This part closes the top of a hand tiller on a warehouse robot and carries its two drive buttons, forward and back.

- Fits a steel sleeve with a 32.4 mm bore and 48 mm outside diameter. The sleeve's end face is the datum. The tiller's tube ends inside the sleeve, 20 mm below that face.
- The sleeve has one M4 radial thread, 8 mm below that face, to hold the part.
- Buttons: two, M12 × 1, threaded over 18 mm, with a 15 mm flange. They stand 4 mm above their seat.
- Each button's two cores leave at its back and run down the sleeve.
- A thumb must reach both buttons, but a flat object laid against the end must not press them.
- Handled all day, sometimes knocked.
- 300 a year.

Two buttons side by side need 34 mm across their flanges when set 19 mm apart, so they sit in a 40 mm well. The well is 5 mm deep and the buttons stand 4 mm, so a flat object meets the rim first.

I turn the head from acetal, which takes knocks and cuts a clean fine thread. The body is 52 mm across and 56 mm long, with a chamfered rim. A 16 mm floor holds the M12 × 1 threads, and a 24 mm bore below it leaves room for the cores.

A 32.2 mm spigot, 16 mm long, slips into the sleeve. One 4.5 mm hole in its side receives the M4 screw, which stops it turning or pulling out.

The model, in CadQuery:

```python
"""Tiller head."""

import cadquery as cq

SIDES = (-1, 1)
CLEAR = {3: 3.4, 4: 4.5, 5: 5.5, 6: 6.6, 8: 9, 10: 11, 12: 13}
TILLER_D = 32
BUTTON_WELL_D = 40
BUTTON_WELL = 5
HEAD_D = 52
HEAD_L = 56
HEAD_SCREW = 8
BUTTON_Y = 9.5


def profile(*points):
    """Half the section of a turned piece, as (diameter, z) or (diameter, z, chamfer)."""
    spots, out = [cq.Vector(p[0] / 2, p[1], 0) for p in points], []
    for k, (p, spot) in enumerate(zip(points, spots)):
        if len(p) > 2:
            out += [spot + (spots[n % len(spots)] - spot).normalized() * p[2] for n in (k - 1, k + 1)]
        else:
            out.append(spot)
    return cq.Workplane("XZ").polyline([(v.x, v.y) for v in out]).close()


BUTTON_SEAT = HEAD_L - BUTTON_WELL

head = profile(
    (24, -16), (TILLER_D + 0.2, -16, 1), (TILLER_D + 0.2, 0), (HEAD_D, 0, 1.5), (HEAD_D, HEAD_L, 4),
    (BUTTON_WELL_D, HEAD_L), (BUTTON_WELL_D, BUTTON_SEAT), (0, BUTTON_SEAT), (0, BUTTON_SEAT - 16), (24, BUTTON_SEAT - 16),
).revolve(360, (0, 0, 0), (0, 1, 0))

button_hole = profile(
    (0, 0), (12, 0), (12, -20), (11, -20), (11, -23), (0, -26.3)
).revolve(360, (0, 0, 0), (0, 1, 0))  # M12 x 1
for s in SIDES:
    head = head.cut(button_hole.translate((s * BUTTON_Y, 0, BUTTON_SEAT)))

screw_hole = (
    cq.Workplane("XZ", origin=(0, -14, -HEAD_SCREW))
    .circle(CLEAR[4] / 2)
    .extrude(6, both=True)
)
head = head.cut(screw_hole)

result = head
```
